Design the bearing for a slow pivot in the suspension of an indoor transport robot: two sit in each hub, one at either end, and 1,800 are needed a year. The hub is 50 mm long with a 25 mm reamed bore, the fixed steel pin measures 19.98 mm, and the fork cheeks beside the hub stand 56 mm apart, so the bearing must also guide the hub sideways. Each pair carries 3.7 kN and a tilting moment of 190 N m through swings of 3 degrees either way, in dust, and greased only at assembly.

The motion is slow and small and the load is high, which suits greased phosphor bronze better than rolling bearings. Each bush is 18 mm long, so the two centres lie 32 mm apart. The worse one carries 3.7 / 2 + 190 / 32 = 7.8 kN, or 22 MPa over 18 x 20 mm. The 14 mm left between the bushes is packed with grease as a store.

The outside is turned to 25.08 mm for a press fit in the 25 mm seat. This closes the 20.1 mm bore by about 0.05, leaving 0.07 mm of play on the pin. Bore and seat are turned in one chucking, so they are concentric.

A flange of 32 mm, 2.8 mm thick, takes the side thrust on the cheek. Two flanges and the hub leave 0.4 mm of float. A 0.5 mm chamfer starts the bush in its seat, and another at the flange leads in the pin.

The model, in CadQuery:

```python
"""Pivot bush."""

import cadquery as cq

SEAT_GAP = 56
PIN_D = 20
HUB_L = 50
BUSH_D = 25


def turned(profile):
    """A round piece from its half section, as radius and z."""
    return cq.Workplane("XZ").polyline(profile).close().revolve(360, (0, 0, 0), (0, 1, 0))


bore = PIN_D + 0.1
outside = BUSH_D
length = 18
flange = 32
thick = (SEAT_GAP - HUB_L) / 2 - 0.2

a, b = bore / 2, outside / 2 + 0.04
result = turned(
    [
        (a, -length),
        (b - 0.5, -length),
        (b, 0.5 - length),
        (b, 0),
        (flange / 2, 0),
        (flange / 2, thick),
        (a + 0.5, thick),
        (a, thick - 0.5),
    ]
)
```
